A toy bee's right wing swings about an upright 4 mm steel pin at x = y = 0 (mm; x outward, y forward, z from the floor), between a seat at z = 38.95 and the pin's 5.6 mm head at z = 52.5, and this piece joins the wing to its drive. The drive is a 3 mm upright pin, from z = 46.2 to 49.4, that stands at (−3.5, 21) in mid-stroke and slides 4 each way along x, 67 times a minute. The wing ends in a tongue 10 wide, 4.2 thick at the tip and 4.6 thick 21 further out, its tip at (−9.6, −2.2, 47.5), running outward, 38 degrees backward and 31 upward, with a pilot for a 2.2 mm screw, 9.5 long, that a driver reaches from below; the pilot enters the lower edge at (−6.5, −6.1, 44.8) and rises 12 degrees off upright, outward and forward alike; a child pulls the wing with 70 N along the tongue or presses 20 N down on its edge 38 out, the inside of the toy's back, at z = 54, stands 8 behind the pivot at x = −15.5 and about 5.5 behind it at x = 0, and leans forward by 41 degrees, and 200,000 right-hand pieces are made a year.

Running on steel and sliding on a pin 67 times a minute calls for acetal, which wears little with a dab of grease. One moulding with two slides joins hub, lever and wing socket.

The hub is 13.3 mm long, which leaves 0.25 mm between the seat and the pin's head and resists tilting. Its bore is 4.1 mm at the middle and opens slightly toward each end, for two core pins.

The lever is 3 mm thick. Its slot is 3.2 mm wide and long enough for the drive pin's whole stroke, which turns the wing by 10 to 11 degrees each way.

The tongue bottoms in a box with side walls of about 2 mm. The one toward the hub thickens to about 4 mm low down, and thins to 1.1 mm at the mouth, where the room for the pin's head cuts into it. The play is 0.05 mm a side above z = 50. Below that, the slide that draws out of the blind end leaves 0.1 to 0.3 mm on each face of the tongue, so the upper part steadies it. A press of 20 N at 38 mm is 0.76 N m; over 9 mm of tongue, that is about 85 N at each end. A screw through a boss under the box crosses the tongue and holds it against the 70 N pull. The box's mouth is bevelled to clear the toy's back at both ends of the swing.

The model, in CadQuery:

```python
"""Right rocker. It stands on the pin's axis, z from the floor, but its x runs along the wing, 45 degrees backward from the brief's x.

WING_ROOT, WING_PIVOT, WING_PIN_X, CRANK_Y and SOCKET_BEVELS are places in the whole toy, whose origin lies 15.5 inward and 26 forward of the pin.
The tab is the wing's tongue, and the yoke carries the drive pin.
"""

from math import atan2, cos, degrees, hypot, radians, sin, tan
import cadquery as cq

RIGHT = 1
DRAFT = 1
RIB_DRAFT = 0.6
GAP = 0.15  # between crank and yoke; the box's rear wall is also trimmed by it
SMALL_CLEAR = 2.5
WING_ROOT, WING_SWEEP, WING_LEAN = (11.5, -35.8, 53.8), 45, 12
TAB_W, TAB_ANGLE = 10, 32
TAB_T, TAB_MIDDLE = 4.6, -2.7  # it lies on the forward side of the blade
TAB_TIP = -11
TAB_FULL = 10
TAB_FADE = 30
SOCKET_WALL, SOCKET_END_WALL, SOCKET_PLAY, SOCKET_TOP = 2, 1.2, 0.05, 56.6
SOCKET_WINDOW_V, SOCKET_WINDOW_SLIM = -3.4, 0.15  # the top of the window in its blind end
SOCKET_BEVELS = [((0, -32.9, 53.8), 0, 41), ((16, -31.7, 52), 31, 41)]  # its mouth clears the back through the whole swing: a point of each face, its turn and its lean
WING_SCREW_AT, WING_SCREW_BOSS = (-4.4, -12.2), 5.6  # the seat of its head, in the wing's plane
WING_PIVOT = (15.5, -26)
CRANK_Y = -5
RUN = 0.1
CRANK_TOP = 42.5
THROW = 4
PIN_D = 3
YOKE_Z0 = CRANK_TOP + GAP
YOKE_T = 3.5
SLOT_PLAY = 0.2
WING_PIN_X = 12
LEVER_Z0 = YOKE_Z0 + YOKE_T + 0.2
LEVER_T = 3
WING_LEVER_W = 6
TO_WING_PIN = (WING_PIN_X - WING_PIVOT[0], CRANK_Y - WING_PIVOT[1])
ROCKER_Z0 = 39
ROCKER_TOP = 52.3
ROCKER_D = 8.4
ROCKER_PIN_D = 4
ROCKER_HEAD_D = 5.6

X_AXIS, Z_AXIS = (1, 0, 0), (0, 0, 1)


def peg(d, start, end, draft=RIB_DRAFT):
    """A round post or hole that is d across at start and widens by the draft toward end."""
    start = cq.Vector(*start)
    way = cq.Vector(*end) - start
    if not draft:
        return cq.Solid.makeCylinder(d / 2, way.Length, start, way)
    return cq.Solid.makeCone(d / 2, d / 2 + way.Length * tan(radians(draft)), way.Length, start, way)


def peg_z(d, at, z0, z1, draft=RIB_DRAFT):
    return peg(d, (*at, z0), (*at, z1), draft)


def room(x=(-200, 200), y=(-200, 200), z=(-200, 200)):
    """All that lies between the given limits."""
    low, high = zip(sorted(x), sorted(y), sorted(z))
    return cq.Solid.makeBox(*(b - a for a, b in zip(low, high)), cq.Vector(*low))


def rib(width, height, start, end, x_dir=(1, 0, 0), draft=RIB_DRAFT):
    """A rectangular rib or pocket that has its size at start and widens by the draft toward end."""
    start = cq.Vector(*start)
    way = cq.Vector(*end) - start
    grow = way.Length * tan(radians(draft))
    return (
        cq.Workplane(cq.Plane(start, cq.Vector(*x_dir), way))
        .rect(width, height)
        .workplane(offset=way.Length)
        .rect(width + 2 * grow, height + 2 * grow)
        .loft(ruled=True)
        .val()
    )


def wing_plane(hand):
    """The middle plane of a wing at the middle of its stroke; its z is the rimmed face."""
    sweep, lean = radians(WING_SWEEP), radians(WING_LEAN)
    x, y, z = WING_ROOT
    return cq.Plane(
        cq.Vector(hand * x, y, z),
        cq.Vector(cos(sweep), -hand * sin(sweep), 0),
        cq.Vector(-hand * sin(sweep) * cos(lean), -cos(sweep) * cos(lean), sin(lean)),
    )


def on_tab():
    """The tab's place in the right wing: x along it, y across it."""
    return cq.Location((0, 0, TAB_MIDDLE), Z_AXIS, TAB_ANGLE)


def tab_plan(more=0.0):
    """The outline of the tab and its ribs, in the tab's own place; its edges are drafted toward the wing's plain face."""
    x = (TAB_TIP + TAB_FADE) / 2
    return rib(TAB_FADE - TAB_TIP, TAB_W + 2 * more, (x, 0, TAB_T / 2 + more), (x, 0, -TAB_T), draft=-RIB_DRAFT)


def tab(more=0.0):
    """The straight part of the right wing's tab, which thins a little to its tip."""
    tip = TAB_T + 2 * (more - (TAB_FULL - TAB_TIP) * tan(radians(RIB_DRAFT)))
    blade = rib(2 * TAB_W, tip, (TAB_TIP, 0, 0), (TAB_FULL, 0, 0), x_dir=(0, 1, 0))
    return blade.intersect(tab_plan(more)).moved(on_tab())


def lever(to_pin, pin_d, width, root_w, thickness=LEVER_T):
    """A flat lever from its pivot toward a pin of the yoke, with a slot for the pin's whole stroke."""
    x, y = to_pin
    near, far = hypot(max(abs(x) - THROW, 0), y) - 0.3, hypot(abs(x) + THROW, y) + 0.3
    plan = cq.Workplane("XY", origin=(0, 0, LEVER_Z0))
    arm = plan.pushPoints([(far / 2, 0)]).slot2D(far + width, width).extrude(thickness)
    if root_w > width:
        root = [(0, -root_w / 2), (near - pin_d, -width / 2), (near - pin_d, width / 2), (0, root_w / 2)]
        arm = arm.union(plan.polyline(root).close().extrude(thickness))
    slot_w = pin_d + SLOT_PLAY
    arm = arm.cut(plan.pushPoints([((near + far) / 2, 0)]).slot2D(far - near + slot_w, slot_w).extrude(thickness))
    return arm.rotate((0, 0, 0), (0, 0, 1), degrees(atan2(y, x)))


def wing_turn(hand, shift):
    """How far a wing has turned about its pivot when the yoke stands so far from the middle."""
    x, y = hand * TO_WING_PIN[0], TO_WING_PIN[1]
    return degrees(atan2(x, y) - atan2(x + shift, y))


def rocker_frame(hand):
    """It stands on the pivot, with x along the wing."""
    return cq.Location((hand * WING_PIVOT[0], WING_PIVOT[1], 0), Z_AXIS, -hand * WING_SWEEP)


def on_rocker():
    """The right wing's place, seen from its rocker."""
    return rocker_frame(RIGHT).inverse * cq.Location(wing_plane(RIGHT))


def socket():
    """The outside of the box that takes the tab. On the hub's side it stands upright, for the mould."""
    wall, place = SOCKET_PLAY + SOCKET_WALL, on_rocker() * on_tab()
    limits = (TAB_TIP - SOCKET_END_WALL, TAB_W), (-TAB_W / 2 - wall, TAB_W / 2 + wall), (-TAB_T / 2 - 2 * wall, TAB_T / 2 + wall - GAP)
    top = (place * cq.Location((0, TAB_W / 2, -TAB_T / 2 - wall + 0.3))).toTuple()[0]
    upright = cq.Plane(cq.Vector(*top), cq.Vector(1, 0, 0), cq.Vector(0, 1, tan(radians(DRAFT))))
    above = room(z=(0, 200))
    box = (
        cq.Workplane(obj=room(*limits).moved(place))
        .cut(above.moved(cq.Location(upright)))
        .cut(room(z=(SOCKET_TOP, 200)))
    )
    for turn in (wing_turn(RIGHT, -THROW), wing_turn(RIGHT, THROW)):
        swung = (rocker_frame(RIGHT) * cq.Location((0, 0, 0), Z_AXIS, turn)).inverse
        for at, bearing, lean in SOCKET_BEVELS:
            bevel = swung * cq.Location(at, Z_AXIS, bearing) * cq.Location((0, 0, 0), X_AXIS, 90 - lean)
            box = box.cut(above.moved(bevel))
    return box


def socket_window(reach=2 * TAB_W):
    """The way in from the socket's blind end, by which the mould reaches its floor. The wall above it stops the tab."""
    v, floor = SOCKET_WINDOW_V - TAB_W / 2, TAB_W / 2 + SOCKET_PLAY
    window = rib(TAB_W, TAB_T + 2 * SOCKET_PLAY - SOCKET_WINDOW_SLIM, (TAB_W / 2, v, TAB_MIDDLE), (-reach, v, TAB_MIDDLE), x_dir=(0, 1, 0))
    floor_place = on_tab() * cq.Location((0, -floor, TAB_T / 2 + SOCKET_PLAY), X_AXIS, -90 - RIB_DRAFT)
    return window.cut(room(z=(-200, 0)).moved(floor_place)).moved(on_rocker())


seat = on_rocker() * cq.Location((*WING_SCREW_AT, TAB_MIDDLE), X_AXIS, 90)
*at, z = seat.toTuple()[0]
boss = peg_z(WING_SCREW_BOSS, at, z - 1, z + 5, DRAFT).cut(room(z=(0, 200)).moved(seat))

rocker = socket().union(cq.Workplane(obj=boss))
rocker = rocker.cut(peg_z(ROCKER_HEAD_D + 0.5, (0, 0), ROCKER_TOP, ROCKER_TOP + TAB_W, DRAFT))
for end in (ROCKER_TOP, ROCKER_Z0):
    rocker = rocker.union(cq.Workplane(obj=peg_z(ROCKER_D, (0, 0), LEVER_Z0, end, -RIB_DRAFT)))
rocker = rocker.union(lever(TO_WING_PIN, PIN_D, WING_LEVER_W, ROCKER_D - 0.6).rotate((0, 0, 0), (0, 0, 1), WING_SWEEP))
rocker = (
    rocker.cut(cq.Workplane(obj=tab(SOCKET_PLAY).moved(on_rocker())))
    .cut(cq.Workplane(obj=socket_window()))
    .cut(peg_z(SMALL_CLEAR + 0.6, (at[0], at[1] + 0.35), z - 1, z + 5.5, 0))
)
for end in (ROCKER_TOP, ROCKER_Z0):
    rocker = rocker.cut(peg_z(ROCKER_PIN_D + RUN, (0, 0), LEVER_Z0, end, 0.5))

result = rocker
```
